A scrap drawer under a cutting machine rolls on four castors, and each of these parts carries one pair of them across the drawer's width. The drawer's floor is 2 mm steel sheet, 940 mm wide, with its underside 82 mm above the ground. Measured from the drawer's centre line, the castors sit at ±300 mm; each is 70 mm high and has a 60 x 50 mm top plate with four holes for M6 screws, 46 mm apart across the drawer and 34 mm along it. Each castor may carry its full rating of 150 kg, over a rough and dirty floor. Yearly need: 1,800.

Thin sheet cannot take a castor's load at four screws, so the part must spread it and also fill the height between castor and floor sheet. That height is 82 - 70 = 12 mm, which is a stock thickness of flat bar.

I take S235 bar of 60 x 12 mm, 920 mm long. The width gives the 50 mm side of the castor plate full support. The length reaches almost across the drawer and leaves 10 mm at each end.

With 300 kg spread evenly over the bar and castors 600 mm apart, the bending moment at mid-length is about 103 N m. The section modulus is 60 x 12² / 6 = 1,440 mm³, so the stress is 72 MPa, well below the 235 MPa yield.

Eight M6 threads go right through the bar, so castors are changed from below without nuts. Sawing, drilling and tapping are all it needs. Mild steel welds to the drawer and is painted with it.

CAD program (CadQuery, mm):

```python
"""Castor bar."""

import cadquery as cq

DRAWER_Z = (82, 232)
CASTOR_AT = (300, 870)
CASTOR_H = 70
DRAWER_BAR_L = 920
CASTOR_BAR = (60, DRAWER_Z[0] - CASTOR_H)
BOTH = (1, -1)


def corners(u, v):
    return [(-u, -v), (u, -v), (u, v), (-u, v)]


CASTOR_HOLES = corners(23, 17)
CASTOR_SCREW_D = 6


def flat_bar(length, width, height):
    """Hangs from z = 0."""
    return cq.Workplane("XY").rect(length, width).extrude(-height)


bar = flat_bar(DRAWER_BAR_L, *CASTOR_BAR)
result = (
    bar.faces(">Z")
    .workplane(origin=(0, 0, 0))
    .pushPoints([(s * CASTOR_AT[0] + x, y) for s in BOTH for x, y in CASTOR_HOLES])
    .hole(CASTOR_SCREW_D)
)
```
